The hood of a laser machine is lowered over the base and rests on twelve supports. Six of them, three at the front and three at the rear, are the subject here: 1200 a year.

Datum: outer face of the base's steel end wall (y 0) and underside of the hood's sill tube (z 0), in mm.

- The wall is 25 thick and begins at z 0. Openings above the supports start at z 107.
- The sill is a tube 80 wide with a 3 wall, from y 28 to 108. One M8 screw per support comes down through it at y 45. Nobody can hold a nut below.
- The hood weighs about 470 kg by estimate. If only four supports touch, each takes 1150 N.
- Room: the hood's skin begins at y 108 and its hem hangs 45 below the sill.
- The machine is moved by fork truck with its hood on.

A shelf on a wall is an angle, so I saw 60 mm lengths from steel angle, 90 x 90 x 8 mm in S235, cut one leg to 70 mm and weld them to the base. They are painted with it.

The 90 mm leg stands upright. Its lowest 8 mm hang below the wall's edge and 82 mm lie against it, which gives the welds a long lever and still ends below the openings. At 8 mm thick, the leg fits in the 28 mm between wall and sill.

The 70 mm leg carries the sill from y 28 to 70. At rest, 1150 N at worst presses on its tip, 62 mm from the upright: 1150 x 62 / (60 x 8² / 6) = 111 MPa, less than half the yield strength of 235. On the fork truck a jolt can double the load: 2300 x 62 / (60 x 8² / 6) = 223 MPa. The shelf still holds, but with only 5% left before it begins to yield. The hood's weight is an estimate and may be out by more than that, so the steel must change from S235 to S355. The angle keeps its size, and 223 MPa is then 63% of the yield strength of 355.

The M8 hole at y 45 is tapped through the shelf. That gives one diameter of thread, and the screw can be driven from above without a nut.

The part in FreeCAD (millimetres):

```python
"""Sill bracket."""

import FreeCAD as App
import Part
from FreeCAD import Vector

BRACKET_W, BRACKET_H, BRACKET_T, BRACKET_REACH, BRACKET_BOLT = 60, 90, 8, 70, 45

reach = BRACKET_REACH
height = BRACKET_H

t = BRACKET_T
outline = [(0, -t), (reach, -t), (reach, 0), (t, 0), (t, height - t), (0, height - t)]
points = [Vector(-BRACKET_W / 2, y, z) for y, z in outline]
section = Part.Face(Part.makePolygon(points + points[:1]))
bracket = section.extrude(Vector(BRACKET_W, 0, 0))
bracket = bracket.cut(Part.makeCylinder(8 / 2, t, Vector(0, BRACKET_BOLT, -t)))

result = bracket
Part.show(result)
```
